Where a rain sampler's crank shaft leaves the drive housing, rain must stay out and the gearbox must sit true to the housing's front plate. One part does both.

Datum: the front plate's inner face, outward positive, all on the shaft's axis.

- The front plate is 6 mm thick with a 36 mm bore.
- The gearbox's face is at -5 mm and 75 mm across. Its pilot is 55 mm, 2 mm high. Its turning hollow shaft, 25 mm across, stands 2.5 mm proud of the face.
- Four M6 screws on a 65 mm circle pass from plate to gearbox.
- The crank shaft is 17 mm and takes a 17 × 30 × 7 mm lip seal, which must be replaceable from outside.
- The crank's inner face turns at +10 mm.
- The link pulls the shaft sideways with up to 800 N.
- 100 a year.

Apart from the screw holes, every surface here is round and on one axis, so the ring is turned from 6061-T6 bar.

A flange of 75 mm fills the 5 mm between plate and gearbox. On its outer side a 35.94 mm nose centres in the plate's bore. The nose and the seal's 30 mm bore are cut in one chucking, so the seal runs true to the plate. The shaft, though, follows the gearbox's pilot. The recess for that pilot is cut in a second chucking, gripped on the nose, and must run true to the seal's bore within 0.05 mm.

The gearbox side has a recess of 55.06 mm for the pilot. It is 3 mm deep because the hollow shaft stands 2.5 mm proud, which leaves 0.5 mm of running gap. A 2 mm web remains, with a 22 mm bore round the shaft, and the seal seats on it.

The nose is 7 mm long, as deep as the seal. It ends 3 mm short of the crank. The seal presses in from that end.

The lip seal stops rain only along the shaft. The nose has 0.06 mm of play in the plate's bore, and bare metal faces let water creep past, as do the screw holes. So both faces of the flange get flange sealant when plate, ring and gearbox are screwed together.

Four 6.6 mm holes pass the screws. Side load of 800 N on the nose is 800 / (36 × 6) = 4 MPa.

The model, in FreeCAD:

```python
"""Seal carrier. It lies between the drive plate and the reducer, centres both, and carries the shaft's seal."""

import math

import FreeCAD as App
import Part
from FreeCAD import Vector


def polar(radius, angle):
    return Vector(radius * math.cos(math.radians(angle)), radius * math.sin(math.radians(angle)), 0)


CLEAR = {2: 2.4, 3: 3.4, 4: 4.5, 5: 5.5, 6: 6.6, 8: 9, 10: 11}
LEAD_IN = 0.5
REDUCER_FACE_D = 75
REDUCER_PILOT = 55
REDUCER_CIRCLE = 65
REDUCER_BOLTS = [polar(REDUCER_CIRCLE / 2, angle) for angle in range(0, 360, 90)]
PILOT_PLAY = 0.06
SEAL_D = 30
SEAL = 7
RING_NOSE_D, RING_FLANGE, RING_RECESS, RING_BORE = 36, 5, 3, 22


def half_section(*points):
    """The section of a round piece, from (radius, z) points."""
    corners = [Vector(radius, 0, z) for radius, z in points]
    return Part.Face(Part.makePolygon(corners + corners[:1]))


r, nose, recess = REDUCER_FACE_D / 2, (RING_NOSE_D - PILOT_PLAY) / 2, (REDUCER_PILOT + PILOT_PLAY) / 2
floor = RING_RECESS - RING_FLANGE
section = half_section((RING_BORE / 2, floor), (recess, floor), (recess, LEAD_IN - RING_FLANGE), (recess + LEAD_IN, -RING_FLANGE), (r, -RING_FLANGE),
                       (r, 0), (nose, 0), (nose, SEAL - LEAD_IN), (nose - LEAD_IN, SEAL), (SEAL_D / 2 + LEAD_IN, SEAL), (SEAL_D / 2, SEAL - LEAD_IN),
                       (SEAL_D / 2, 0), (RING_BORE / 2, 0))
ring = section.revolve(Vector(0, 0, 0), Vector(0, 0, 1), 360)
for bolt in REDUCER_BOLTS:
    ring = ring.cut(Part.makeCylinder(CLEAR[6] / 2, RING_FLANGE + 2, bolt - Vector(0, 0, RING_FLANGE + 1)))

result = ring
Part.show(result)
```
